Twelve coils of a servo motor's stator must be joined into three phases of four coils in series, with a common star point, and linked to the three supply wires. One flat part behind the coils does this.

- Datum: the stator's axis, with one tooth at 0°; angles run anticlockwise, seen from the rear.
- Coils: one on each tooth, all wound one way; from the tooth at 60° on they belong to phases U, V and W in turn.
- Coil ends: 24 wires, 0.5 mm thick, parallel to the axis on a radius of 22.3 mm, the first at 7.5° and then every 15°. They stand 2.2 mm above the supports.
- Supports: twelve flat-topped guards. Three of them, at 30°, 150° and 270°, carry pegs 1.3 mm wide and 1.4 mm high that begin at a radius of about 24.4 mm.
- Supply: three stranded wires of 0.3 mm², arriving from the rear near 90°.
- Room: housing bore 52.6 mm; a hub 25 mm across passes through the middle at assembly.
- 220 V, 3.6 A peak. The whole is later impregnated with resin.
- Yearly need: 50,000.

Joining 24 wire ends by hand invites crossed phases. A ring of FR4 with a hole for every end makes the connections the same each time, provided that it can go on only one way. It has four layers, one for each phase and one for the star point, so tracks never need to cross.

The ring is 52 mm outside, 0.3 mm clear of the housing all round, and its 31 mm bore lets the 25 mm hub through with 3 mm a side. At 1.6 mm thick it leaves 0.6 mm of each coil end standing for solder.

The 24 holes are 0.8 mm for 0.5 mm wire, which gives some freedom when all ends are threaded at once. The supply wires get 1 mm holes on a radius of 17.3 mm, 5 mm inside the coil ends, at 52.5°, 82.5° and 112.5°.

Three notches, 1.5 mm wide and open to the rim, drop over the pegs and fix the angle. Evenly spaced, at 30°, 150° and 270°, they would let the board fit a third of a turn out as well, or turned over, and the supply wires would then feed the wrong phases. So the notches are at 30°, 120° and 270°: the gaps of 90°, 150° and 120° all differ, and the board fits only one way. The designer of the supports is asked to move the peg at 150° to the guard at 120°; without that the board doesn't seat.

CAD program (FreeCAD, mm):

```python
"""Connection board."""

import FreeCAD as App
import Part
from FreeCAD import Vector
from math import atan2, cos, degrees, radians, sin

SLOTS = 12
SLOT_ANGLE = 360 / SLOTS
GUARD_R = 24.3
PEG_R = GUARD_R + 0.1
PEG_ANGLES = (30, 120, 270)  # three different gaps, so that the board fits only one way
TAIL_R = 22.3
BOARD_D, BOARD_BORE, BOARD_T, BOARD_NOTCH = 52, 31, 1.6, 1.5
TAIL_HOLE, LEAD_HOLE, LEAD_R, FIRST_COIL = 0.8, 1.0, 17.3, 60
LEAD_ANGLES = [FIRST_COIL + (k - 0.25) * SLOT_ANGLE for k in range(3)]


def turned_by(corner, angle):
    x, y, a = corner[0], corner[1], radians(angle)
    return (x * cos(a) - y * sin(a), x * sin(a) + y * cos(a), *corner[2:])


PEGS = [turned_by((PEG_R, 0, 0), angle) for angle in PEG_ANGLES]


def notched_ring(outside, bore, thickness, notches, width):
    """A flat ring with round-ended notches that run out to its rim."""
    disc = Part.makeCylinder(outside / 2, thickness)
    # the seam of the rim falls in the first notch
    disc.rotate(Vector(0, 0, 0), Vector(0, 0, 1), degrees(atan2(notches[0][1], notches[0][0])))
    cutters = [Part.makeCylinder(bore / 2, thickness)]
    for x, y, z in notches:
        centre = Vector(x, y, z)
        out = Vector(x, y, 0).normalize() * (width / 2)
        side = Vector(-y, x, 0).normalize() * (width / 2)
        far = centre * 1.4
        end = Part.Arc(centre + side, centre - out, centre - side).toShape()
        sides = Part.makePolygon([centre - side, far - side, far + side, centre + side])
        profile = Part.Face(Part.Wire([end] + sides.Edges))
        cutters.append(profile.extrude(Vector(0, 0, thickness)))
    return disc.cut(cutters)


board = notched_ring(BOARD_D, BOARD_BORE, BOARD_T, PEGS, BOARD_NOTCH)

holes = []
for k in range(2 * SLOTS):
    place = turned_by((TAIL_R, 0, 0), SLOT_ANGLE / 4 + k * SLOT_ANGLE / 2)
    holes.append(Part.makeCylinder(TAIL_HOLE / 2, BOARD_T, Vector(*place)))
for a in LEAD_ANGLES:
    place = turned_by((LEAD_R, 0, 0), a)
    holes.append(Part.makeCylinder(LEAD_HOLE / 2, BOARD_T, Vector(*place)))

result = board.cut(holes)
Part.show(result)
```
